A plastic side panel has to be held 118 mm away from an inner metal wall, at five separate points, with one spacer at each. Both faces are flat and parallel.

From the wall side comes an M4 screw that projects 10 mm; from the panel side, an M4 screw that projects 10.2 mm. People lift the 17 kg instrument by its sides, so the five spacers together carry half its weight, across their length. Electronics and leads fill the space between, and two of the spacers have their axis only 8.75 mm above a base plate, so stay within 17 mm diameter. Dry indoor air. We use 1,000 a year.

Half of 17 kg is 83 N, or 17 N on each spacer. As a cantilever 118 mm long it sees 2 N m at the wall. A 12 mm round bar carries that at about 12 MPa.

The joint matters more than the bar. The end face bears out to a radius of 5.5 mm, so the rod would tip about its edge at a screw force of 2,000 / 5.5 = 360 N. To keep the joint shut all round, a round face needs four times that, 1,450 N. An M4 tightened to 2 N m gives about 2,500 N. A thinner rod would shorten that lever and load the screw more.

I turn it from 6061-T6 bar, so both ends are faced square to the axis and the length is held at 118 mm. Each end has an M4 thread 13 mm deep, which leaves nearly 3 mm beyond either screw's tip. The two ends are alike, so it cannot be fitted the wrong way round. The edges have 0.5 mm chamfers. It is hidden, so it stays uncoated.

The part in FreeCAD (millimetres):

```python
"""Tie rod."""

import FreeCAD as App
import Part
from FreeCAD import Vector

UP = Vector(0, 0, 1)
DOWN = Vector(0, 0, -1)
PITCH = {2.5: 0.45, 3: 0.5, 4: 0.7, 5: 0.8}  # ISO metric coarse threads
SCREEN_BAY = 118
TIE_D, TIE_THREAD = 12, 12


def drilled(shape, point, out, d, depth):
    return shape.cut(Part.makeCylinder(d / 2, depth, point, out * -1))


def tapped(shape, point, out, d, depth):
    """A blind thread with its core hole running on."""
    shape = drilled(shape, point, out, d, depth)
    return drilled(shape, point, out, d - PITCH[d], depth + 2 * PITCH[d])


length = SCREEN_BAY

rod = Part.makeCylinder(TIE_D / 2, length)
rod = rod.makeChamfer(0.5, [e for e in rod.Edges if isinstance(e.Curve, Part.Circle)])
rod = tapped(rod, Vector(0, 0, 0), DOWN, 4, TIE_THREAD + 1)
rod = tapped(rod, Vector(0, 0, length), UP, 4, TIE_THREAD + 1)

result = rod
Part.show(result)
```
